One of these on each console, 300 a year, holds the lid shut on a steel lip in the base, lets go at a finger's pull of 5 to 15 N, and snaps in by itself when the lid is closed. Measured back from the lid's front edge and up from its inner face, the lip runs from 3.5 to 8.3 mm back and from 2 to 3.7 mm below, with free space under it down to 9.5 mm below and back to 6.3 mm. The lid has a recess 37 mm wide and 21.7 deep, its floor 5.5 mm up and cut through for the first 4 mm, with a groove for 3 mm pivot pins 5 mm back and 10 up, under a cover sheet at 11.5 mm that is cut away for the first 10 mm; a spring 13.5 mm back pushes up with 3.4 N at a height of 8.5 mm and gains 1.7 N for each mm. The base's corner rubbers stand 5 mm in front of the lid's edge and the lid's own 3 mm, and lifting the console by its lid loads the latch with 50 N.

I mill the latch from 6061 bar, 36 mm wide, and hard anodise it, because its nose slides over steel at every closing.

The hook hangs 8 mm below the lid's inner face on a 3 mm shank. Its ledge reaches 2 mm under the lip with 0.5 mm of play. A 45 degree ramp below the ledge pushes the hook outward on closing. The 50 N pull acts on average 0.5 mm in front of the pins, so it turns the hook further in, not out.

Two 3 mm pins are pressed 7 mm into the sides. Behind them a 3 mm thick tail lies on the spring and stops against the cover sheet.

In front a tab stands out 4 mm, inside the base's corner rubbers but 1 mm past the lid's own, so with the lid open it can take a knock. Its edge turns down 1.5 mm, so a fingertip stays under it as it tilts. To free the hook, the tab turns about 8 degrees and presses the spring 1.2 mm further, to 5.4 N; the finger's lever is about the same, so it pulls a little over 5 N.

The part in CadQuery (millimetres):

```python
"""Latch, drawn in its place in the lid: the lid's front edge is at y = -REAR, its inner face at z = 0."""

import cadquery as cq

DEPTH = 299.5
REAR = DEPTH / 2
TOP = 65
CATCH_LIP = 3.5
CATCH_UNDER = TOP - 1.7
LID_GAP = 2
LID_T = 13
BACK_T = 1.5
BEZEL_T = LID_T - BACK_T
LATCH_W = 36
LATCH_Y = 5 - REAR
LATCH_Z = 10
HOOK = 8
OVERLAP = 2
LATCH_PLAY = 0.5
PIN_D = 3
PIN_IN = 7

HOOK_IN, HOOK_TIP, HOOK_LEDGE, RAMP, NOSE_R = 3 - REAR, CATCH_LIP + OVERLAP - REAR, CATCH_UNDER - LATCH_PLAY - TOP - LID_GAP, 3, 2
FINGER, BOSS_Y, BOSS_Z, TAIL_Y, TAIL_Z = -REAR - 4, LATCH_Y + 3.5, LATCH_Z - 3.5, LATCH_Y + 12, LATCH_Z - 1.5
NAIL_Y, NAIL_Z = FINGER + 1, LATCH_Z - 1.5  # the tab's edge turns down, so that a fingertip stays under it when it tilts

latch = (
    cq.Workplane("YZ")
    .polyline([(-REAR, -HOOK), (HOOK_TIP - RAMP, -HOOK), (HOOK_TIP, RAMP - HOOK), (HOOK_TIP, HOOK_LEDGE), (HOOK_IN, HOOK_LEDGE), (HOOK_IN, BOSS_Z),
               (BOSS_Y, BOSS_Z), (BOSS_Y, TAIL_Z), (TAIL_Y, TAIL_Z), (TAIL_Y, BEZEL_T), (BOSS_Y, BEZEL_T), (BOSS_Y, LID_T),
               (FINGER, LID_T), (FINGER, NAIL_Z), (NAIL_Y, NAIL_Z), (NAIL_Y, LATCH_Z), (-REAR, LATCH_Z)])
    .close()
    .extrude(LATCH_W / 2, both=True)
    .edges("|X").edges("<Z").edges("<Y").fillet(NOSE_R)
)
for side in ("<X", ">X"):
    latch = latch.faces(side).workplane(origin=(0, LATCH_Y, LATCH_Z)).hole(PIN_D, PIN_IN)

result = latch
```
